- Users strap their own sensor leads to a robot arm's elbow. They need an anchor for a cable tie up to 3.6 mm wide.
- It mounts under the elbow box. Datum: the underside's centre line and the box's front edge.
- The underside is flat to 47 mm from the centre line. There the corner is cut at 45°, up to the box's side at 59 mm.
- Tapped M4 holes go through the 8 mm floor, 30 mm from the centre line, 8 and 21 mm behind the front edge.
- Another plate covers the underside up to 17 mm from the centre line.
- A 12 mm plate continues the box's outline forward of the edge. A turning stop sweeps past from 27 mm ahead of the edge.
- Load: a tug of 50 N. Coolant mist.
- Quantity: 100 a year.

All this needs is a flat tab with a slot, so I laser-cut it from 3 mm S235, tumble the edges and powder-coat it. There is no bend.

The box's cut corner does the useful work. The slot, 20 × 4 mm, lies 54 mm from the centre line, where the box has already fallen away by 7 mm. A tie can pass behind the plate and round its outer edge without a spacer. The strip outside the slot is 6 mm wide.

The plate starts 18 mm from the centre line, 1 mm clear of its neighbour, and ends at 62 mm. It reaches 14 mm ahead of the box's edge, so 13 mm remain to the turning stop. The two outer corners, which hands and leads touch, are rounded to 6 mm.

With M4 × 10 screws, 7 mm of thread engages in the 8 mm floor.

CAD program (CadQuery, mm):

```python
"""Tie plate. x runs outward from the underside's centre line, y forward from a line 12 mm ahead of the box's front edge, and z down from the underside."""

import cadquery as cq

CLEARANCE = {2.5: 2.9, 3: 3.4, 4: 4.5, 5: 5.5, 6: 6.6, 8: 9, 10: 11, 12: 13.5, 16: 17.5}
THICK = 3
TIE_PLATE, TIE_BOLTS, TIE_SLOT = (18, 62, -40, 2), [(30, -20), (30, -33)], (54, -20)

x0, x1, y0, y1 = TIE_PLATE
plate = (
    cq.Workplane("XY")
    .box(x1 - x0, y1 - y0, THICK, centered=False)
    .translate((x0, y0, 0))
    .edges("|Z and <X")
    .fillet(2)
    .edges("|Z and >X")
    .fillet(6)
    .faces(">Z")
    .workplane(origin=(0, 0, 0))
    .pushPoints([TIE_SLOT])
    .slot2D(20, 4, 90)
    .cutThruAll()
    .faces(">Z")
    .workplane(origin=(0, 0, 0))
    .pushPoints(TIE_BOLTS)
    .hole(CLEARANCE[4])
)

result = plate
```
